Fourteen 4 mm balls lock a hose into our loader's female hydraulic coupler. We need the hand-drawn sleeve that holds them in. Distances are in mm behind the coupler's face.

The coupler body is 30.3 across, with a 34 collar from 21.5 to 23.2. Ball centres lie at 4.5, on a 28.4 circle when released and 26.5 when locked. From released, the sleeve springs 3.5 forward to lock, pressing the balls in. A 1.2 wire ring carried in the sleeve, on a 34.5 centre circle, then meets the collar's back. Drawn back, the sleeve may go 1 past released before it meets a shoulder at 34.5; ahead of that shoulder the slider is 34 across, and ends at 29.

The spring stands on the collar's front: 34 outside, 34 free, 0.75 N/mm. It needs radial room to swell.

At 350 bar the hose pulls with 7.0 kN, and each ball pushes outward with 380 N. Keep within 40 across to leave finger room. Expect oily hands, mud and salt. Quantity: 4,000 a year.

Small balls press hard on this sleeve, and a hand has to grip it. It is turned from 16MnCr5 and case hardened at the front, where the balls bear. Light ball marks are still expected at full pressure.

- **Locking land:** a 30.5 mm bore holds the balls on their 26.5 mm circle.
- **Release groove:** 33.3 mm across, it clears the raised balls, which reach 32.4 mm. A 45 degree ramp joins it to the land and presses the balls in as the sleeve springs forward.
- **Strength:** the balls push with 14 × 380 = 5,320 N in all, so hoop force is 5,320 / 2π = 850 N. The land's section, about 4.2 × 3.9 mm, sees some 50 MPa.
- **Skirt:** a 34.3 mm bore runs over the slider when released and over the collar when locked. It opens to 35.2 mm round the spring, and a 35.7 mm groove holds the wire ring.
- **Grip:** two crossed-knurl bands, 39.2 mm across, stay within the finger room.

Zinc plating resists salt; baking afterwards drives out hydrogen, which could crack the hard case.

CAD program (FreeCAD, mm):

```python
"""Locking sleeve, drawn released: z runs forward, and the coupler's face is at z = 53."""

import math
import FreeCAD as App
import Part
from FreeCAD import Vector

BREAK = 0.3
LOCK_STROKE = 3.5
SLEEVE_PULL = 1
SLIDER_SHOULDER = 18.5
FEMALE_FACE = 53
RING_D = 24.4
SLEEVE_D, SLEEVE_BORE, KNURL_D, KNURLS = 38.4, 30.5, 39.2, [(45, 38), (31.5, 24.5)]
KNURL_TEETH, KNURL_ANGLE, KNURL_DEPTH = 64, 30, 0.3
SLEEVE_EDGE_R = 1.5
SLEEVE_LINE = (37.9, 46.4, 45.4)
BALL_D = 4
BALL_Z = 48.5
BALL_R = (RING_D + BALL_D) / 2
RAMP_FOOT = BALL_Z + SLEEVE_BORE / 2 - BALL_R - BALL_D / math.sqrt(2)  # the 45 degree ramp rests on the raised balls
RAMP = 1.4
BALL_GROOVE = (SLEEVE_BORE + 2 * RAMP, 52, RAMP_FOOT + RAMP)
COLLAR_FRONT = 31.5
SLEEVE_SKIRT, SLEEVE_SEAT = 34.3, 42.5
SLEEVE_POCKET = (35.2, SLEEVE_SEAT, COLLAR_FRONT - LOCK_STROKE)  # room for the spring to swell
STOP_WIRE = 1.2
STOP_R = 17.25
STOP_Z = 25.75
STOP_GROOVE = (2 * STOP_R + STOP_WIRE, STOP_Z + 0.7, STOP_Z - STOP_WIRE / 2)


def turned(*outline):
    """Revolves an outline of (diameter, z) corners about z; a third number chamfers that square corner,
    or rounds it if negative."""
    points = [Vector(d / 2, 0, z) for d, z, *_ in outline]
    corners = []
    for i, (d, z, *size) in enumerate(outline):
        size = size[0] if size else 0
        p = points[i]
        a = (points[i - 1] - p).normalize()
        b = (points[(i + 1) % len(points)] - p).normalize()
        corners.append((p, a, b, size, p + a * abs(size), p + b * abs(size)))
    edges = []
    last = corners[-1][5]
    for p, a, b, size, start, end in corners:
        edges.append(Part.LineSegment(last, start).toShape())
        if size > 0:
            edges.append(Part.LineSegment(start, end).toShape())
        elif size < 0:
            middle = p + (a + b) * -size + (a + b).normalize() * size
            edges.append(Part.Arc(start, middle, end).toShape())
        last = end
    return Part.Face(Part.Wire(edges)).revolve(Vector(0, 0, 0), Vector(0, 0, 1), 360)


def around(d, z, count):
    """Places evenly spaced on a diameter, each with its z pointing outward."""
    outward = App.Placement(Vector(d / 2, 0, z), App.Rotation(Vector(0, 1, 0), 90))
    return [App.Placement(Vector(0, 0, 0), App.Rotation(Vector(0, 0, 1), (k + 0.5) * 360 / count)) * outward
            for k in range(count)]


def knurl(body, front, back):
    """Crossed V grooves round a band of the sleeve."""
    half = (front - back + 1) / 2 / math.cos(math.radians(KNURL_ANGLE))
    vee = Part.makePolygon([
        Vector(-half, 0, -KNURL_DEPTH),
        Vector(-half, 2 * KNURL_DEPTH, KNURL_DEPTH),
        Vector(-half, -2 * KNURL_DEPTH, KNURL_DEPTH),
        Vector(-half, 0, -KNURL_DEPTH),
    ])
    cutter = Part.Face(vee).extrude(Vector(2 * half, 0, 0))
    for hand in (-1, 1):
        turn = App.Placement(Vector(0, 0, 0), App.Rotation(Vector(0, 0, 1), hand * KNURL_ANGLE))
        body = body.cut([cutter.transformed((at * turn).toMatrix())
                         for at in around(KNURL_D, (front + back) / 2, KNURL_TEETH)])
    return body


back = SLIDER_SHOULDER + SLEEVE_PULL
line_d, line_front, line_back = SLEEVE_LINE
ball_d, ball_front, ball_back = BALL_GROOVE
stop_d, stop_front, stop_back = STOP_GROOVE
pocket_d, pocket_front, pocket_back = SLEEVE_POCKET

outside = [(SLEEVE_BORE, FEMALE_FACE, 0.2), (SLEEVE_D, FEMALE_FACE, -SLEEVE_EDGE_R),
           (SLEEVE_D, line_front), (line_d, line_front), (line_d, line_back)]
for front, rear in KNURLS:
    outside += [(SLEEVE_D, front + 0.4), (KNURL_D, front), (KNURL_D, rear), (SLEEVE_D, rear - 0.4)]
outside += [(SLEEVE_D, back, BREAK)]

inside = [(SLEEVE_SKIRT, back, BREAK),
          (SLEEVE_SKIRT, stop_back), (stop_d, stop_back), (stop_d, stop_front), (SLEEVE_SKIRT, stop_front),
          (SLEEVE_SKIRT, pocket_back), (pocket_d, pocket_back), (pocket_d, pocket_front),
          (SLEEVE_BORE, SLEEVE_SEAT), (SLEEVE_BORE, RAMP_FOOT),
          (ball_d, ball_back), (ball_d, ball_front), (SLEEVE_BORE, ball_front)]

part = turned(*outside, *inside)
for band in KNURLS:
    part = knurl(part, *band)

result = part.removeSplitter()
Part.show(result)
```
